This piece joins a female 1/4 NPT port to a 6.35 mm tube, which needs a stop and a way through for liquid. Measured from the port end, a soft sealing ring stands with its 7.3 mm tip at 29.3 mm; it widens 8° a side to 10.6 mm, and tightening drives it about 2 mm further in with some 380 N. The nut that drives it has a 1/2-20 UNF thread and twelve saw teeth on its rim, 16 to 17.6 mm across at their tips, which reach down to 22.55 mm when tight. The fitter must feel a click there and hold this piece with a spanner, all inside a 28 mm circle. It carries HF, acids and solvents at 7 bar cold, and hot liquid up to 200 °C at 2 bar. We need 20,000 a year.

HF and 200 °C leave the fluoropolymers, and 20,000 a year pays for a mould, so this is injection moulded PFA. The halves part along the axis; two round slides meet at the tube stop, 21.7 mm from the port end. The hexagon's port face is flat, at 13 mm from the port end: a dish in it, 20 mm wide and only 1 mm deep, would hook the halves as they open, and neither slide could reach it.

The sealing cone opens at 11° a side to 9.2 mm at the mouth. That is 3° steeper than the ring, so the ring's tip closes first. One slide forms it, so no parting line crosses the seal.

Two opposite pawls, 17 mm across, stand on the neck. Their thick edge lies at 22.75 mm, so the nut's teeth reach 0.2 mm past it and click. They start 2.2 mm clear of the hexagon, which leaves them free to bend.

The hexagon is 22 mm across flats and 25.1 mm over corners. Under the port thread's roots the wall is about 2 mm, and hoop stress from pressure is 0.7 × 7 / 4.1 = 1.2 MPa.

The part in CadQuery (millimetres):

```python
"""Body."""

from math import radians, tan
import cadquery as cq


def slope(angle):
    return tan(radians(angle))


TUBE_D = 6.35
NPT_END_D = 13.26
NPT_TAPER = 1 / 16
NPT_CHAMFER = 1
UNF_D = 12.7
FLANK_ANGLE = 30
DRAFT = 0.6
PIPE_L = 13
HEX_AF, HEX_T, HEX_CORNER_R, HEX_EDGE_R = 22, 6.5, 1, 0.6
NECK_D, NECK_L, NECK_R, UNF_L, NOSE_L = 11.1, 5.5, 0.8, 8.5, 0.7
PAWL_SPAN, PAWL_ROOT_D, PAWL_GAP = 17, 10.4, 2.2
PAWL_W, PAWL_THIN, PAWL_THICK, PAWL_END_R, PAWL_ROOT_R = 3.6, 0.8, 1.05, 0.3, 0.2
GATE_FLAT_W = 4
FIELD_W, FIELD_L, FIELD_DEPTH, FIELD_DRAFT = 6, 4, 0.2, 10
MOUTH_D = 9.2
CONE_ANGLE = 11  # steeper than the ferrule, so that its tip closes first
SOCKET_D, SOCKET_ENTRY_D, SOCKET_DEPTH = TUBE_D + 0.15, TUBE_D + 0.25, 12.5
BORE_D, STOP_R, PORT_BORE_D, PORT_BORE_L = 4.4, 0.2, 7, 18.5
SHOULDER_Z = PIPE_L + HEX_T
PAWL_Z = SHOULDER_Z + PAWL_GAP
GATE_FLAT_Y = (HEX_AF - GATE_FLAT_W / 2) * slope(30)
UNF_Z = SHOULDER_Z + NECK_L
BODY_L = UNF_Z + UNF_L + NOSE_L
STOP_Z = BODY_L - SOCKET_DEPTH


def npt_d(z):
    """Diameter over the port thread's crests, at z from its small end."""
    return NPT_END_D + z * NPT_TAPER


def half(*rows):
    """Half section of a round piece, from rows of (diameter, z)."""
    return [(d / 2, z) for d, z in rows]


def corner(d, z):
    """The corner of a half section that lies nearest to (diameter, z)."""
    return cq.NearestToPointSelector((d / 2, z))


end_d = npt_d(NPT_CHAMFER)
flank = (UNF_D - NECK_D) / 2 * slope(FLANK_ANGLE)
middle = PIPE_L + HEX_T / 2
root_z = SHOULDER_Z - HEX_AF / 2 * slope(DRAFT)
cone_z = BODY_L - (MOUTH_D - SOCKET_ENTRY_D) / 2 / slope(CONE_ANGLE)
port_end_d = PORT_BORE_D - 2 * PORT_BORE_L * slope(DRAFT)
throat_z = PORT_BORE_L + (port_end_d - BORE_D) / 2
throat_d = BORE_D + 2 * (STOP_Z - throat_z) * slope(DRAFT)

# A springy blade, clear of the hexagon: the nut's teeth ride up its face and drop behind its thick edge
pawl = (
    cq.Workplane("YZ", origin=(PAWL_ROOT_D / 2, 0, 0))
    .polyline([(-PAWL_W / 2, PAWL_Z), (PAWL_W / 2, PAWL_Z), (PAWL_W / 2, PAWL_Z + PAWL_THIN),
               (-PAWL_W / 2, PAWL_Z + PAWL_THICK)])
    .close()
    .extrude((PAWL_SPAN - PAWL_ROOT_D) / 2, taper=DRAFT)
    .faces(">X").edges().fillet(PAWL_END_R)
)

# Half of the hexagon, drafted from the parting line through two corners
hex_x, hex_y = HEX_AF / 2, HEX_AF / 2 * slope(30)
hexagon = (
    cq.Workplane("XY")
    .polyline([(hex_x, -hex_y), (hex_x, hex_y), (0, 2 * hex_y),
               (-hex_x, hex_y), (-hex_x, -hex_y), (0, -2 * hex_y)])
    .close()
    .extrude(BODY_L)
    .edges("|Z").fillet(HEX_CORNER_R)
)
body = (
    cq.Workplane("XZ")
    .polyline([(0, PIPE_L), (HEX_AF, PIPE_L), (HEX_AF, SHOULDER_Z - HEX_AF * slope(DRAFT)),
               (0, SHOULDER_Z)])
    .close()
    .extrude(HEX_AF, both=True)
    .intersect(hexagon)
    .edges("not (|Z or <X)").fillet(HEX_EDGE_R)
    .mirror("YZ", union=True)
)

# One corner is flattened, so that the gate's stub stays clear of the spanner
body = body.cut(
    cq.Workplane("XY")
    .box(HEX_AF, HEX_AF, BODY_L, centered=(True, False, False))
    .translate((0, GATE_FLAT_Y, 0))
)

# Marking field on one flat
field = (
    cq.Workplane("YZ", origin=(-HEX_AF / 2, 0, middle))
    .rect(FIELD_W, FIELD_L)
    .extrude(FIELD_DEPTH, taper=FIELD_DRAFT)
)
body = body.cut(field)

# Taper thread, neck, straight thread and nose
stem = (
    cq.Sketch()
    .polygon(half((0, 0), (end_d - 2 * NPT_CHAMFER, 0), (end_d, NPT_CHAMFER),
                  (npt_d(root_z), root_z), (NECK_D, root_z), (NECK_D, UNF_Z), (UNF_D, UNF_Z + flank),
                  (UNF_D, UNF_Z + UNF_L - flank), (NECK_D, UNF_Z + UNF_L), (NECK_D, BODY_L),
                  (0, BODY_L), (0, 0)))
    .vertices(corner(NECK_D, root_z))
    .fillet(NECK_R)
)
body = body.union(cq.Workplane("XZ").placeSketch(stem).revolve())

# Two opposite pawls on the neck
body = (
    body.union(pawl)
    .union(pawl.rotate((0, 0, 0), (0, 0, 1), 180))
    .edges(cq.selectors.BoxSelector((-NECK_D / 2, -PAWL_W, PAWL_Z),
                                    (NECK_D / 2, PAWL_W, PAWL_Z + PAWL_THICK)))
    .fillet(PAWL_ROOT_R)
)

# Flow bore, tube stop, socket and sealing cone
passage = (
    cq.Sketch()
    .polygon(half((0, 0), (PORT_BORE_D, 0), (port_end_d, PORT_BORE_L), (throat_d, throat_z),
                  (BORE_D, STOP_Z), (SOCKET_D, STOP_Z), (SOCKET_ENTRY_D, cone_z),
                  (MOUTH_D, BODY_L), (0, BODY_L), (0, 0)))
    .vertices(corner(SOCKET_D, STOP_Z))
    .fillet(STOP_R)
)
body = body.cut(cq.Workplane("XZ").placeSketch(passage).revolve())

result = body
```
